At the tail of our quadcopter the video antenna needs a holder that survives crashes, and the battery leads need an anchor. One part should do both.

Datum: midway between the two rear standoffs, at the roof plate's underside; y aft, z up.
- Standoffs at x = ±11.5, 5 mm across and knurled over their top 6 mm. Sleeves round them end at z = -5.4.
- The roof has an open notch, 14 mm wide here, running aft.
- Antenna: 3.3 mm stalk on the centre line, leaning 25° aft, leaving the holder near y = 9, z = 5. A thin cable comes out of its foot. It weighs 4.3 g, so 0.4 N at full thrust.
- Two 4.1 mm battery leads rise side by side, centred at y = -9.8. A 2.5 x 1 mm cable tie will hold them.

Expect firm hand pulls on the leads. 3,000 a year, dry use.

In a crash the antenna should bend away and spring back, so the part is a rubbery TPU, injection moulded.

A bar, 5.5 mm high at its middle, nearly fills the space between sleeves and roof, which trap it without screws. Its ends are forks with 4.7 mm bores that grip the 5 mm knurls. The forks open outwards, so two mould halves parting sideways form them, along with the 1° draft.

The mast is 8 mm across and 16 mm long, at 25°. Only the lowest 5 mm of its bore, 3.0 mm across, squeezes the stalk. Above that it is 3.35 mm and just guides, so the antenna can be pushed in by hand. The bore is open below for the cable.

In front, an 8 mm wide lug meets the leads. A slot 1.4 x 3 mm behind a 1.5 mm wall takes the tie. How hard a pull the lug stands must be tested.

The model, in CadQuery:

```python
"""Antenna mount. Its forks grip the rear standoffs between the sleeves round them and the roof plate.

Drawn in the craft's coordinates: the brief's datum lies at x = 0, y = 86, z = 39.15 here, with y aft and z up as in the brief.
"""

import math
import cadquery as cq

ARM_T = 5
BOTTOM_T = 2.5
CLAMP_T = 2
BUTTON_HEAD_H = 1.65  # ISO 7380 M3: the craft stands on these heads
STANDOFF_L = 28
Z_CLAMP = BUTTON_HEAD_H
Z_ARM = Z_CLAMP + CLAMP_T
Z_MOTOR = Z_ARM + ARM_T
Z_DECK = Z_MOTOR + BOTTOM_T
Z_TOP = Z_DECK + STANDOFF_L
TAIL_POST_X, TAIL_POST_Y = 11.5, 86
LEAD_IN = 0.3
TIE_W = 2.5
TIE_T = 1
SLEEVE_D, SLEEVE_BORE, FORK_MOUTH, TAIL_BAR_H, TAIL_DRAFT = 8.4, 4.7, 4.3, 5.5, 1
MAST_Y, MAST_Z, MAST_LEAN, MAST_D, MAST_L = 95, 44.5, 25, 8, 16
STALK_D = 3.3
TAIL_GRIP = 0.3
MAST_GRIP_L, MAST_GUIDE_D = 5, 3.35  # only the bore's foot grips the stalk, with about 35 N
LUG_Y, LUG_Z, LUG_W, LUG_L, LUG_H, LUG_WALL = 78.3, 33.5, 8, 4.8, 6, 1.5  # takes the battery leads' tie


def symmetric(half):
    """A whole outline from the corners (x, y) of its +x half."""
    return half + [(-x, y) for x, y in reversed(half) if x]


def turned(points):
    """A solid turned about the mast's axis from half its section, (radius, height) at each corner."""
    return (
        cq.Workplane("XZ", origin=(0, MAST_Y, MAST_Z))
        .transformed(rotate=(-MAST_LEAN, 0, 0))
        .polyline(points)
        .close()
        .revolve(360, (0, 0, 0), (0, 1, 0))
    )


r, high, mast, bore, guide = SLEEVE_D / 2, TAIL_BAR_H / 2, MAST_D / 2, (STALK_D - TAIL_GRIP) / 2, MAST_GUIDE_D / 2
reach = TAIL_POST_X + r
draft = math.tan(math.radians(TAIL_DRAFT))
fall = reach * draft
middle = (0, TAIL_POST_Y, Z_TOP - high)

# the bar, drafted towards both ends
bar = (
    cq.Workplane("XY", origin=middle)
    .polyline(symmetric([(0, -r - fall), (reach, -r), (reach, r), (0, r + fall)]))
    .close()
    .extrude(high, both=True)
    .edges("|Z and (>X or <X)")
    .fillet(r - 0.2)
)
side = (
    cq.Workplane("XZ", origin=middle)
    .polyline(symmetric([(0, -high), (reach + 1, fall - high), (reach + 1, high - fall), (0, high)]))
    .close()
    .extrude(SLEEVE_D, both=True)
)
mount = bar.intersect(side)

# the mast and its bore
tube = turned([(0, -MAST_L), (bore + 0.6, -MAST_L), (mast, 1 - MAST_L), (mast, -0.6), (bore + 1, 0), (0, 0)])
grip_top = MAST_GRIP_L - MAST_L
mast_bore = turned([(0, -MAST_L - 1), (bore, -MAST_L - 1), (bore, grip_top), (guide, grip_top + 0.6), (guide, -LEAD_IN), (guide + LEAD_IN, 0), (0, 0)])
mount = mount.union(tube).cut(mast_bore)

# the lug, and the tie's slot flaring towards both its ends
lug = (
    cq.Workplane("YZ", origin=(0, LUG_Y + LUG_L / 2, LUG_Z))
    .placeSketch(cq.Sketch().rect(LUG_L, LUG_H).vertices().fillet(1))
    .extrude(LUG_W / 2, both=True, taper=TAIL_DRAFT)
)
slot_l, slot_h = TIE_T + 0.4, TIE_W + 0.5
flare = LUG_W * draft
slot = (
    cq.Workplane("YZ", origin=(0, LUG_Y + LUG_WALL + slot_l / 2, LUG_Z))
    .rect(slot_l, slot_h)
    .workplane(offset=LUG_W / 2)
    .rect(slot_l + flare, slot_h + flare)
    .loft(ruled=True)
)
mount = mount.union(lug).cut(slot).cut(slot.mirror("YZ"))

# the forks
fork = (
    cq.Workplane("XY", origin=(TAIL_POST_X, TAIL_POST_Y, Z_TOP - high))
    .circle(SLEEVE_BORE / 2)
    .extrude(TAIL_BAR_H, both=True)
    .polyline([(0, -FORK_MOUTH / 2), (r, -FORK_MOUTH / 2 - 0.1), (r, FORK_MOUTH / 2 + 0.1), (0, FORK_MOUTH / 2)])
    .close()
    .extrude(TAIL_BAR_H, both=True)
)
result = mount.cut(fork).cut(fork.mirror("YZ"))
```
